A hand chain, 5 mm wire and 17 mm wide, runs in a pocketed wheel 162 mm across and 20.5 mm wide. When the chain is pulled from the side it climbs out. Design a guide for the wheel's faces that leads it back in. There are two such wheels in each crane, with a guide on both faces: 800 a year, ideally all alike.

- One face has a 66 mm hub standing out. On the other, a nut and a stop arm sweep a 29 mm radius about the axis.
- Four 5 mm rivets at 52 mm radius go through wheel and guides.
- Fixed chain guides stand 92 mm from the axis of one wheel. Beside the other, two fixed spacers come within 90 mm of its axis.
- Other parts come within 8 mm of the wheel's face, once the hoist's brake discs are worn.

The chain strikes it at every pull, and the crane may stand in the rain.

A shallow dish does the job, and spinning suits a round part in this number. The sheet is DC01, 2 mm thick, which forms easily and is stiff enough once flared.

The flat lies on the wheel's face out to 77 mm radius. From there the wall bends away at 30° for 9.5 mm, over a round bend with a 4 mm inside radius, twice the sheet's thickness. With one on each face, the mouth is about 32 mm wide for a 17 mm chain.

The outside is 176.5 mm across, which leaves nearly 4 mm to the fixed guides and 1.8 mm to the spacers, enough for an edge trimmed on the spinning lathe. The dish is 7.3 mm high, inside the 8 mm available. One 66.5 mm centre hole serves both faces: it slips over the hub on one and leaves room for the nut and stop arm on the other. Four 5.2 mm rivet holes are drilled in a jig. Paint finishes it.

The model, in OpenSCAD:

```openscad
// Wheel rim.

$fn = 96;

WHEEL_RIM = [2, 66.5, 77, 30, 9.5]; // a flared rim on each side leads the chain into the hand wheel
RIVET_HOLE = 5.2;
RIVET_R = 52;
RIVETS = [[RIVET_R, 0], [0, RIVET_R], [-RIVET_R, 0], [0, -RIVET_R]];

BEND_STEPS = 12;
eps = 0.01;

// A spun wall, drawn in the xz plane from the centre hole outward.
module dish(size) {
    thickness = size[0];
    hole = size[1];
    flat = size[2];
    angle = size[3];
    wall = size[4];

    outer_bend = 3 * thickness;
    inner_bend = outer_bend - thickness;
    flare = wall * [cos(angle), sin(angle)];

    function bend(r, a) = [flat + r * sin(a), outer_bend - r * cos(a)];

    rotate_extrude($fn = 360)
        polygon(concat(
            [[hole / 2, 0]],
            [for (i = [0 : BEND_STEPS]) bend(outer_bend, angle * i / BEND_STEPS)],
            [bend(outer_bend, angle) + flare, bend(inner_bend, angle) + flare],
            [for (i = [BEND_STEPS : -1 : 0]) bend(inner_bend, angle * i / BEND_STEPS)],
            [[hole / 2, thickness]]
        ));
}

module rivet_holes() {
    for (p = RIVETS)
        translate([p[0], p[1], -eps])
            cylinder(d = RIVET_HOLE, h = WHEEL_RIM[0] + 2 * eps);
}

difference() {
    dish(WHEEL_RIM);
    rivet_holes();
}
```
